Fuses and power terminals in a mower's electrical box are reached through an opening in its flat rear wall, which this part closes. Sizes count from the machine's centre plane and the wall's lower edge. The opening runs from 190 mm left to 150 mm right and from 22 to 86 mm up. M5 threads sit in the wall at 202 mm left and 162 mm right, each at 32 and 76 mm up. Filter frames begin 243 mm out on both sides, and the wall bends forward at 106 mm. Rain runs down the wall, and the part is taken off with one key for every fuse. 500 are made yearly.

On a flat wall a flat plate is enough. It is 1.5 mm DC01, cut by laser with no folds, and powder coated.

The plate measures 388 × 84 mm. It laps the opening by 24 mm at each end, where the screws are, and by 10 mm above and below, so it stays under the wall's bend. Four 6 mm holes give the M5 screws 1 mm of play, which takes up errors in the threads' places. Corners have a 5 mm radius and edges are broken by 0.3 mm, because the plate is held in the hand at every fuse change.

There is no gasket, and no screw along the 364 mm between the ends. The lap does not keep out running rain. The plate lies outside the wall, so its upper edge catches the water that runs down, and the opening to the live terminals begins only 10 mm lower. A gasket alone would not cure this, because 1.5 mm sheet bows away from it between the screws. The box's designer is therefore asked for a flap of 1 mm EPDM, 416 mm long and 20 mm deep, with its upper 7 mm glued onto an equally long strip of 2 mm EPDM, which is glued to the wall from 97 to 104 mm up. The strip brings the flap out past the 1.5 mm plate. It then hangs 12 mm over the plate's upper edge and reaches 14 mm past each end, and is lifted by hand when the plate comes off. Flap and strip belong to the wall, so the model below is the plate alone, whose upper edge stays 1 mm under the strip. Until the wall carries them, rain can reach the terminals, so the cover is not made before the box's drawing shows them. Even with the flap, the cover would not stop a pressure washer.

The part in CadQuery (millimetres):

```python
"""Service cover."""

import cadquery as cq

SIDES = (-1, 1)  # left, right
EDGE_BREAK = 0.3  # on the cut edges that a hand meets, where the sheet is too large to tumble
LID_T = 1.5
SERVICE_Y, SERVICE_Z, SERVICE_LAP = (-190, 150), (22, 86), (24, 10)  # the rear opening to the fuses and power terminals

SERVICE_SCREWS = [(y + side * SERVICE_LAP[0] / 2, z - way * 10) for side, y in zip(SIDES, SERVICE_Y) for way, z in zip(SIDES, SERVICE_Z)]


def service_cover_blank():
    """Drawn flat, as seen from behind the machine: x runs to the right from its centre plane, y up from the wall's lower edge."""
    width = SERVICE_Y[1] - SERVICE_Y[0] + 2 * SERVICE_LAP[0]
    height = SERVICE_Z[1] - SERVICE_Z[0] + 2 * SERVICE_LAP[1]
    return (
        cq.Workplane("XY")
        .center(sum(SERVICE_Y) / 2, sum(SERVICE_Z) / 2)
        .box(width, height, LID_T)
        .edges("|Z")
        .fillet(5)
    )


blank = service_cover_blank()

result = (
    blank.faces("|Z")
    .edges()
    .chamfer(EDGE_BREAK)
    .faces(">Z")
    .workplane(origin=(0, 0, 0))
    .pushPoints(SERVICE_SCREWS)
    .hole(6)
)
```
